- Datum: the barrel's end face on the rod's axis; X to the port edge, Y up, distances outward.
- Closes an air cylinder's rod end, guides and seals the rod, and passes the air.
- Barrel: outline 40 × 25, R4; bore 29 × 20 with half-round ends; M5 threads at (15.5, 8) and (−15.5, −8).
- Cover screws: two ISO 4762 M5 × 35 in those threads, heads 8.5 × 5.
- O-ring: 23 × 1.5, sealing in the bore.
- Bumper: 10 high, its top 9.5 inside the barrel; foot 25 × 16 × 1.4, body above it 22.6 × 13.6.
- Rod 9.98; bush 10 × 13 × 16; lip seal 10 × 16, 4.2 long, plus wiper.
- Port on the +X edge: G1/8, 7.4 full thread, 14.5 washer.
- Machine: 22 centring hole; M5 in the top at X ±9, 10 out; M4 in the end at (15.5, −9) and (−15.5, 9).
- Proof 1.05 MPa; outward blows of 1.9 kN.
- 4,000 a year, no casting tools. All sizes in mm.

Without casting tools, the cover is sawn from 6061-T6 profile. Nose, bush seat and seal groove are turned in one chucking, so they run true to each other; the rest is milled.

- A 5.5 mm spigot enters the bore with 0.05 mm of play a side. Its groove squeezes the O-ring by 0.35 mm. An undercut in its recess holds the bumper's foot.
- The port lies 15 mm out and 2.5 mm below the middle plane. That leaves 2.7 mm between its thread and the upper screw's hole; on the plane it would be 0.2 mm.
- A 4 mm passage leads to a 12 mm air way round the rod. It ends 17 mm out and the bush starts at 17.6, so the bush does not cover it.
- The 22 mm nose leaves 3 mm of wall round the 16 mm seal groove.
- Corner notches 5 mm deep sink the screw heads flush.

The part in CadQuery (millimetres):

```python
"""Rod cover. The barrel's end face is z = 0, and outward is -Z."""

import math
import cadquery as cq

BODY_W, BODY_H, BODY_R = 40, 25, 4
BORE_W, BORE_H = 29, 20  # 494 mm2, the area of a round 25 mm bore
SCREW_X, SCREW_Y = 15.5, 8
SCREW_D, SCREW_PITCH, SCREW_CORE, SCREW_CLEAR = 5, 0.8, 4.2, 5.8  # the wide clearance takes up the scatter of the extruded channels
SCREW_HEAD_H = 5
SCREWS = [(SCREW_X, SCREW_Y), (-SCREW_X, -SCREW_Y)]
MOUTH = 0.3  # chamfer at the mouths of tapped holes
TAP_LEAD, TAP_ROOM = 2.5, 1.5  # pitches: the tap's lead beyond the full thread, and drilled hole under its tip
EDGE = 0.4  # broken edges
SEAM = 0.3  # the cover's edge against the barrel
COVER_L = 26
NOSE_D = 22
NOSE_L = 14
NOTCH_X, NOTCH_Y, NOTCH_R = 10, 2.5, 3.5
SPIGOT_L, SPIGOT_PLAY = 5.5, 0.05  # play a side
CORD_DEPTH = 1.15
CORD_GROOVE = 2
CORD_AT = 2.4
MOUNT_PITCH, MOUNT_AT = 18, 10
MOUNT_THREAD = 6  # full M5 thread, depth
END_D, END_PITCH, END_CORE, END_Y = 4, 0.7, 3.3, 9  # M4 for feet and flanges, clear of the port's thread
END_THREAD, END_TAP_LEAD = 5.5, 1.5  # full thread, and the lead of its bottoming tap in pitches
END_HOLES = [(SCREW_X, -END_Y), (-SCREW_X, END_Y)]
PORT_AT, PORT_Y = 15, -2.5
PORT_D, PORT_PITCH, PORT_CORE = 9.73, 0.907, 8.8  # G1/8, ISO 228
PORT_THREAD, PASSAGE_D = 7.4, 4  # full thread as ISO 16030 asks
SPOT_D, SPOT_DEPTH = 15, 0.3  # machined seat for the port's washer
AIR_D = 12
DRILL_POINT = 140
BUSH_D = 13
BUSH_L = 16
GLAND_MOUTH, GLAND_LAND, GLAND_D, GLAND_W = 13.4, 1.5, 16, 4.5
RECESS_INSET, RECESS_L = 2.5, 6
UNDERCUT_DEPTH = 0.6
UNDERCUT_W = 1.5
NOSE_END = COVER_L + NOSE_L
BUSH_AT = NOSE_END - GLAND_LAND - GLAND_W - EDGE - BUSH_L
PORT_X = BODY_W / 2 - SPOT_DEPTH
MOUNT_TAP = MOUNT_THREAD + TAP_LEAD * SCREW_PITCH
MOUNT_DRILL = MOUNT_TAP + TAP_ROOM * SCREW_PITCH
END_TAP = END_THREAD + END_TAP_LEAD * END_PITCH
END_DRILL = END_TAP + TAP_ROOM * END_PITCH
PORT_TAP = round(PORT_THREAD + TAP_LEAD * PORT_PITCH, 1)
PORT_DRILL = round(PORT_TAP + TAP_ROOM * PORT_PITCH, 1)


def oval(inset, z=0):
    """The bore's outline at height z, inset all round."""
    return cq.Workplane("XY", origin=(0, 0, z)).slot2D(BORE_W - 2 * inset, BORE_H - 2 * inset)


def turned(outline):
    """The solid of revolution about Z of an outline of (diameter, z)."""
    points = [(d / 2, z) for d, z in outline]
    return cq.Workplane("XZ").polyline(points).close().revolve(360, (0, 0, 0), (0, 1, 0))


def tapped_hole(d, core, tap, drill, point=DRILL_POINT):
    """A blind tapped hole down from z = 0, with its chamfer and the drill's point."""
    tip = drill + core / 2 / math.tan(math.radians(point / 2))
    floor = [(core, -drill), (0, -tip if point < 180 else -drill)]
    return turned([(0, 0), (d + 2 * MOUTH, 0), (d, -MOUTH), (d, -tap), (core, -tap), *floor])


def cover_body():
    """The cover before its seal groove, bush seat and air way are cut."""
    nose = (
        cq.Workplane("XY", origin=(0, 0, -COVER_L))
        .circle(NOSE_D / 2)
        .extrude(-NOSE_L)
        .faces("<Z").edges().chamfer(EDGE)
    )
    cover = (
        cq.Workplane("XY")
        .rect(BODY_W, BODY_H)
        .extrude(-COVER_L)
        .edges("|Z").fillet(BODY_R)
        .faces(">Z").edges().chamfer(SEAM)
        .union(nose)
    )

    # Spigot with O-ring groove and bumper recess
    cord_groove = (
        oval(0, CORD_AT).extrude(CORD_GROOVE / 2, both=True)
        .cut(oval(CORD_DEPTH, CORD_AT).extrude(CORD_GROOVE / 2, both=True))
    )
    cover = (
        cover.union(oval(SPIGOT_PLAY).extrude(SPIGOT_L))
        .cut(cord_groove)
        .cut(oval(RECESS_INSET, SPIGOT_L).extrude(-RECESS_L))
        .faces(">Z").edges().chamfer(EDGE)
        .cut(oval(RECESS_INSET - UNDERCUT_DEPTH, SPIGOT_L - RECESS_L).extrude(UNDERCUT_W))
    )

    # Corner notches and holes for the cover screws
    notch = (
        cq.Workplane("XY")
        .box(BODY_H, BODY_H, SCREW_HEAD_H, centered=(True, True, False))
        .edges("|Z").fillet(NOTCH_R)
    )
    for s in (1, -1):
        cover = cover.cut(notch.translate((s * (NOTCH_X + BODY_H / 2), s * (NOTCH_Y + BODY_H / 2), -COVER_L)))
    cover = cover.cut(
        cq.Workplane("XY").pushPoints(SCREWS).circle(SCREW_CLEAR / 2).extrude(COVER_L, both=True)
    )

    # Mounting holes in the upper broad face and in the end face; the lower face is plain
    mount_hole = tapped_hole(SCREW_D, SCREW_CORE, MOUNT_TAP, MOUNT_DRILL).rotate((0, 0, 0), (1, 0, 0), -90)
    for x in (1, -1):
        cover = cover.cut(mount_hole.translate((x * MOUNT_PITCH / 2, BODY_H / 2, -MOUNT_AT)))
    end_hole = tapped_hole(END_D, END_CORE, END_TAP, END_DRILL).rotate((0, 0, 0), (1, 0, 0), 180)
    for x, y in END_HOLES:
        cover = cover.cut(end_hole.translate((x, y, -COVER_L)))

    # G1/8 port and its passage to the axis
    for tool in (
        cq.Workplane("XY").circle(SPOT_D / 2).extrude(2 * SPOT_DEPTH),
        tapped_hole(PORT_D, PORT_CORE, PORT_TAP, PORT_DRILL, 180),
        cq.Workplane("XY").circle(PASSAGE_D / 2).extrude(-PORT_X),
    ):
        cover = cover.cut(tool.rotate((0, 0, 0), (0, 1, 0), 90).translate((PORT_X, PORT_Y, -PORT_AT)))
    return cover


groove = -NOSE_END + GLAND_LAND
seat = groove + GLAND_W

# Seal groove, bush seat and the air way round the rod
cover = cover_body().cut(turned([
    (0, -NOSE_END), (GLAND_MOUTH + 2 * EDGE, -NOSE_END), (GLAND_MOUTH, EDGE - NOSE_END), (GLAND_MOUTH, groove),
    (GLAND_D, groove), (GLAND_D, seat), (GLAND_MOUTH, seat), (BUSH_D, seat + EDGE), (BUSH_D, -BUSH_AT),
    (AIR_D, -BUSH_AT), (AIR_D, SPIGOT_L), (0, SPIGOT_L),
]))

result = cover
```
